- Upright guide in a plate washer: it keeps the lift's flange from turning with its spindle and from tipping.
- Heights are from the floor's top face, on which the rod stands. The floor has a plain M3 hole on the rod's axis.
- Cross beam on the floor: 12.03 mm hole, 16 mm deep.
- Motor shelf at 60.5–62.5 mm: 12.3 mm hole.
- Flange: acetal, 39 mm long, 10.05 mm bore, fitted from above. Its underside travels between 66.5 and 77.5 mm, and the rod must stop it at both ends.
- Load: leaning on the machine puts 157 N on the flange, 67 mm from the spindle that supports it: 157 x 0.067 = 10.5 N m.
- No greasing; ethanol and buffer vapour.
- Quantity: 1,000 a year.

The rod guides the flange and also limits its travel, so both stops are turned into it. It is stainless 303, which cuts cleanly on a lathe and needs no coating.

The lower 66.5 mm is 12 mm thick and the rest 10 mm. The step between them is the flange's lower stop, and it lets the flange drop on from above. A groove at 116.5 mm holds a 1 mm clip as the upper stop: 77.5 + 39 = 116.5 mm.

The full moment reaches the 10 mm part just above the step when the flange is raised: 10.5 N m / 98 mm³ = 107 MPa, which 303 carries. In the 12 mm foot it is 62 MPa.

The foot fits the cross beam with 0.03 mm of play, so the beam takes the moment. An M3 thread in the end face only holds the rod down. The top ends 4 mm above the clip's seat, with a chamfer to lead the flange on.

The part in build123d (millimetres):

```python
"""Lift rod. It stands in the cross beam, which takes the moment from the flange."""

from build123d import *

THIN = 1.5
FOOT_H = 8
FLOOR_Z = FOOT_H + THIN
ROD_D = 10
FLANGE_Z = (86, 125)
LIFT_UP = 1
LIFT_DOWN = 10
ROD_FOOT, ROD_GROOVE, ROD_SEAT, ROD_CLIP = 12, (8, 1.05), FLANGE_Z[0] - LIFT_DOWN - FLOOR_Z, FLANGE_Z[1] + LIFT_UP - FLOOR_Z


def turned(*points):
    """A solid of revolution from (diameter, z) points."""
    with BuildPart() as body:
        with BuildSketch(Plane.XZ):
            Polygon(*[(d / 2, z) for d, z in points], align=None)
        revolve(axis=Axis.Z)
    return body.part


root, wide = ROD_GROOVE

result = turned((0, 6), (3, 6), (3, 0), (ROD_FOOT, 0), (ROD_FOOT, ROD_SEAT), (ROD_D, ROD_SEAT), (ROD_D, ROD_CLIP), (root, ROD_CLIP), (root, ROD_CLIP + wide),
              (ROD_D, ROD_CLIP + wide), (ROD_D, ROD_CLIP + 3.5), (ROD_D - 1, ROD_CLIP + 4), (0, ROD_CLIP + 4))
```
